The control modules of a vehicle need a carrier beside the traction motor. Datum: motor axis; Z from the floor plate; the carrier stands on the -Y side.

- The motor reaches Y -105, the cabinet wall Y -317. Modules with plugs are 115 mm deep.
- Floor: M8 at X -220, 0, 180, Y -160. A ratchet must reach floor screws at (±138, -138).
- Top: two bridges to the opposite carrier, M5 at X -225, 170, Y -102, Z 625.
- Eleven leads cross at X -228, Z 167–293.
- Modules, M5, centre X/Z and hole offsets: -40/345, ±140/±63; -95/155, ±100/±43; 110/155, ±75/±43; -130/569, ±80/±31; 65/569, ±75/±31.
- Two boards at -135/485, 50/485: M3 standoffs at X 0, ±55, Z ±35.

The modules weigh 6.5 kg; the vehicle shakes. Dry. 20 a year.

Space decides the section. The plate stands at Y -123 to -128, 18 mm clear of the motor, and leaves the modules 189 mm to the wall.

It is laser-cut from 5 mm S235 and folded into a Z, 452 mm long and 625 mm high. The foot points outward, where its screws can be reached. The top flange points inward and meets the bridges, which keep the two carriers from shaking against each other. Both can still sway sideways together, and that the feet must bear: plate and modules, 18 kg at a height of 350 mm, give 62 N m at 1 g, which bends the 250 mm of sheet left between and beside the arches to 60 N/mm2, a quarter of S235's yield.

Two arches, 70 mm high, cut through foot and web over the floor screws. The foot remains as three pads, each with one M8 screw. A slot of 26 x 150 mm lets the leads cross. Its edge is sharp laser-cut steel with only the powder coat over it, on which the leads would chafe through as the vehicle shakes. A push-on rubber edge trim for 5 mm sheet therefore covers it all round, put on after coating and before the leads are laid. The trim has no steel core, so that it follows the 10 mm corners, and is glued on, as it grips little without one. Its legs are at most 9 mm long, as the safety controller's base begins 10 mm from the slot; 2 mm of trim on each side leaves 22 mm for the 6 mm leads.

The 5 mm sheet gives an M5 thread six turns, so the modules need no nuts. The boards' standoffs are pressed into 4.2 mm holes. The plate is powder coated.

CAD program (FreeCAD, mm):

```python
"""Control backplate. The brief's datum, the motor axis at the floor plate's top, lies at X 3000, Y 0, Z 505."""

import math
import FreeCAD as App
import Part
from FreeCAD import Vector

SIDES = (-1, 1)
FREE = {3: 3.4, 4: 4.5, 5: 5.5, 6: 6.6, 8: 9, 10: 11, 12: 13.5}  # ISO 273 clearance holes
HOOD_TOP = 505
BACKPLATE_X, BACKPLATE_Y, BACKPLATE_TOP, BACKPLATE_T = (2748, 3200), 128, 1130, 5
BACKPLATE_FEET, BACKPLATE_FOOT_Y, BRIDGE_X, BRIDGE_Y = (2780, 3000, 3180), 160, (2775, 3170), 102
CROSSING_X, CROSSING_Z, CROSSING_H = 2772, 735, 150
ARCHES_X, ARCH_TOP = ((2802, 2922), (3078, 3160)), 575  # a ratchet reaches the floor screws through them
BOARD_HOLES = [(x, s * 35) for x in (-55, 0, 55) for s in SIDES]
BOARDS_AT = ((2865, 990), (3050, 990))
MODULES = {
    "Vehicle controller": (-1, [(2960, 850)], 300, 140, 105, 9),
    "Safety controller": (-1, [(2905, 660)], 220, 100, 105, 18),
    "IO module": (-1, [(3110, 660)], 170, 100, 105, 10),
    "Converter": (-1, [(2870, 1074)], 180, 76, 70, 4),
    "Stop converter": (-1, [(3065, 1074)], 170, 76, 60, 3),
    "Traction controller": (1, [(3070, 1040)], 240, 150, 70, 8),
    "Motor controller": (1, [(2865, 850), (2995, 850), (3125, 850)], 120, 150, 60, 6),
    "Contactor": (1, [(2850, 650), (3048, 650), (3145, 650)], 90, 110, 70, 5),  # one for charging, two in series for the drives
    "Precharge unit": (1, [(2949, 650)], 80, 110, 50, 2),
    "Charge fuse": (1, [(2870, 1080)], 130, 60, 45, 2),
    "Branch fuses": (1, [(2870, 990)], 130, 60, 45, 5),
}


def corners(a, b):
    """The four points (+-a, +-b)."""
    return [(i * a, j * b) for i in SIDES for j in SIDES]


def about(middle, size):
    """The two ends of a size that is centred on middle."""
    return middle - size / 2, middle + size / 2


def moved(points, by):
    return [(u + by[0], v + by[1]) for u, v in points]


def module_holes(name):
    w, h = MODULES[name][2:4]
    return corners(w / 2 - 10, h / 2 - 7)


def outline(points):
    """A face with square corners; the number beside each point rounds that corner."""
    ends = []
    for i, (p, r) in enumerate(points):
        before = (points[i - 1][0] - p).normalize()
        after = (points[(i + 1) % len(points)][0] - p).normalize()
        middle = p + (before + after) * (r * (1 - math.sqrt(0.5)))
        ends.append((p + before * r, middle, p + after * r, r))
    edges = []
    for i, (start, middle, end, r) in enumerate(ends):
        edges.append(Part.LineSegment(ends[i - 1][2], start).toShape())
        if r:
            edges.append(Part.Arc(start, middle, end).toShape())
    return Part.Face(Part.Wire(edges))


def rect(x, z, r, y):
    """An upright rounded rectangle between two pairs of limits, at y."""
    return outline([(Vector(u, y, v), r) for u, v in ((x[0], z[0]), (x[1], z[0]), (x[1], z[1]), (x[0], z[1]))])


def backplate(side):
    """A Z-section plate with the holes for the modules of that side."""
    t = r = BACKPLATE_T  # the inner bend radius equals the thickness
    y, inner = side * BACKPLATE_Y, side * (BACKPLATE_Y - t)
    foot, tip = side * (BACKPLATE_FOOT_Y + 18), side * (BRIDGE_Y - 16)
    section = [
        (foot, HOOD_TOP + t, 0),
        (y, HOOD_TOP + t, r),
        (y, BACKPLATE_TOP, r + t),
        (tip, BACKPLATE_TOP, 0),
        (tip, BACKPLATE_TOP - t, 0),
        (inner, BACKPLATE_TOP - t, r),
        (inner, HOOD_TOP, r + t),
        (foot, HOOD_TOP, 0),
    ]
    face = outline([(Vector(BACKPLATE_X[0], v, w), radius) for v, w, radius in section])
    plate = face.extrude(Vector(BACKPLATE_X[1] - BACKPLATE_X[0], 0, 0))

    cuts = [Part.makeCylinder(FREE[8] / 2, t, Vector(x, side * BACKPLATE_FOOT_Y, HOOD_TOP)) for x in BACKPLATE_FEET]
    cuts += [Part.makeCylinder(5 / 2, t, Vector(x, side * BRIDGE_Y, BACKPLATE_TOP - t)) for x in BRIDGE_X]

    through = Vector(0, inner - y, 0)
    holes = [p for name, m in MODULES.items() if m[0] == side for at in m[1] for p in moved(module_holes(name), at)]
    cuts += [Part.makeCylinder(5 / 2, t, Vector(x, y, z), through) for x, z in holes]

    # for the leads; a rubber edge trim is glued on all round after coating
    cuts.append(rect(about(CROSSING_X, 26), about(CROSSING_Z, CROSSING_H), 10, y).extrude(through))
    for span in ARCHES_X:
        cuts.append(rect(span, (HOOD_TOP - 20, ARCH_TOP), 15, inner).extrude(Vector(0, side * BACKPLATE_FOOT_Y, 0)))
    if side < 0:
        holes = [p for at in BOARDS_AT for p in moved(BOARD_HOLES, at)]
        cuts += [Part.makeCylinder(4.2 / 2, t, Vector(x, y, z), through) for x, z in holes]  # for M3 self-clinching standoffs
    return plate.cut(cuts)


def make_control_backplate():
    return backplate(-1)


result = make_control_backplate()
Part.show(result)
```
